- A buoyancy piece for the rear of a pool cleaner's hood, above the pump's inlet and duct.
- Datum: pump axis at the machine's centre, x rearward, z up.
- Inlet guard: 66 across, from x 61 to 94.5. Water enters it from the sides and must not be throttled. The duct's screw ears beside it reach z 17.
- Duct: 61 to 61.7 across, from there to x 121.5, where it steps out to 67.
- Two hood bosses, 7.2 across, stand at x 110, y ±42.
- A screw head in the hood's ceiling ends at x 68.3.
- Ceiling at z 47 in the middle; inner half width 38 at z 22. Side floats begin at y ±48.
- Fitted from below, before the pump.
- Stays under water 2.5 m deep for two hours at a time.
- 20,000 a year.

Two neighbours want opposite things here: the duct can be wrapped closely, while the inlet guard needs open sides. The float is therefore stepped.

From x 97 to 121 it is a saddle that reaches down to z -7 round the duct, with an arch of 30.8 radius. From x 69 to 97 it keeps only the part above z 18, over the top of the guard. That clears the screw ears and leaves the sides free for the water.

Its front end stops short of the screw head. Notches 7.6 wide fit round the two hood bosses and locate it lengthways, and the pump below shuts it in, so nothing has to be screwed into foam.

Closed-cell foam, moulded in a shut tool, follows the hood's ceiling and keeps its volume at depth. About 80 cm³ gives 0.8 N of lift, less its own weight.

The part in CadQuery (millimetres):

```python
"""Rear float. Z is measured from the pool floor here, so the pump's axis lies at z = 138; X is as in the brief."""

from math import atan2, cos, radians, sin, tan
import cadquery as cq

WALL = 2.5
SHUT_OFF = 5  # the lean of a step on which a mould's halves shut, in degrees
HOOD_FOOT = [(87.5, 198, 86.5, 30), (89, 194, 82.5, 27), (92, 190, 79.5, 24), (96, 187, 78, 22), (100.5, 184.5, 77.5, 21), (105, 182, 75.5, 20)]
HOOD_FLANK = [HOOD_FOOT[-1], (160, 154.5, 42, 17)]
HOOD_CREASE = [HOOD_FLANK[-1], (162, 153.5, 39, 15)]
HOOD_CROWN = [HOOD_CREASE[-1], (166.5, 150.5, 38, 16), (171, 147, 36, 17), (176, 142.5, 32, 18), (180.5, 137, 26.5, 17), (184, 131, 21, 15), (186.5, 124, 14.5, 11), (187.5, 117, 8, 7)]
HOOD_TOP = HOOD_CROWN[-1][0]
PUMP_Z = 138
BOSS_Z = 129
BOSS_Y = 42
BOSS_D = 7.2
DUCT_EAR_X = 110
CROWN_Z = 131
CROWN_W = 95
DUCT_ARCH = 30.8
FRONT_FLOAT = (-121, -97)
REAR_FLOAT = (69, 121)
CAGE_CROWN_Z = 156
NOZZLE_X = 184
CAGE_OUT = 33


def block(length, width, base, top, draft=1.0):
    """A block that has its size at base and narrows toward top."""
    lean = abs(top - base) * tan(radians(draft))
    return (
        cq.Workplane("XY", origin=(0, 0, base))
        .rect(length, width)
        .workplane(offset=top - base)
        .rect(length - 2 * lean, width - 2 * lean)
        .loft(ruled=True)
    )


def hood_body(inset):
    """The room an inset inside the hood, above its foot."""
    rows = HOOD_FOOT + HOOD_FLANK[1:] + HOOD_CREASE[1:] + HOOD_CROWN[1:]

    def section(row):
        k = rows.index(row)
        leans = [atan2(b[0] - a[0], a[2] - b[2]) for a, b in zip(rows[max(k - 1, 0):k + 1], rows[max(k - 1, 0) + 1:k + 2])]
        lean = 0 if k == len(rows) - 1 else sum(leans) / len(leans)
        side = inset * sin(lean)
        outline = (
            cq.Workplane("XY", origin=(0, 0, row[0] - inset * cos(lean)))
            .rect(2 * (row[1] - side), 2 * (row[2] - side))
            .val()
        )
        return outline.fillet2D(row[3] - side, outline.Vertices())

    def skin(band):
        return cq.Workplane(obj=cq.Solid.makeLoft([section(row) for row in band]))

    return skin(HOOD_FLANK).union(skin(HOOD_CREASE)).union(skin(HOOD_CROWN))


def arch(radius, reach=NOZZLE_X):
    """The room that the pump takes under a saddle or a float, open downward."""
    return (
        cq.Workplane("YZ")
        .moveTo(-radius - 1, BOSS_Z - 1)
        .lineTo(-radius, PUMP_Z)
        .threePointArc((0, PUMP_Z + radius), (radius, PUMP_Z))
        .lineTo(radius + 1, BOSS_Z - 1)
        .close()
        .extrude(reach, both=True)
    )


def crown_float(span):
    """Fills the hood's crown over the pump, which shuts it in. With the robot's other floats and the steel ballast in its tray,
    it leaves the robot 5 to 6 N heavy in water and puts its buoyancy above its weight, so that it sinks upright."""
    body = block(span[1] - span[0], CROWN_W, CROWN_Z, HOOD_TOP).translate((sum(span) / 2, 0, 0))
    return body.intersect(hood_body(WALL))


def cut_cage_arch(body):
    """The rear float covers only the top of the inlet guard."""
    x = -FRONT_FLOAT[1] - 50
    return (
        body.cut(arch(CAGE_OUT + 0.3, 50).translate((x, 0, 0)))
        .cut(block(100, 2 * CROWN_W, CAGE_CROWN_Z, CROWN_Z - 1, -SHUT_OFF).translate((x, 0, 0)))
        .cut(arch(DUCT_ARCH))
    )


def make_rear_float():
    body = cut_cage_arch(crown_float(REAR_FLOAT))
    # notches round the hood's bosses, which locate the float
    notch = block(BOSS_D + 0.4, BOSS_D + 12.4, CROWN_Z, HOOD_TOP, -1)
    for y in (-BOSS_Y - 6, BOSS_Y + 6):
        body = body.cut(notch.translate((DUCT_EAR_X, y, 0)))
    return body


result = make_rear_float()
```
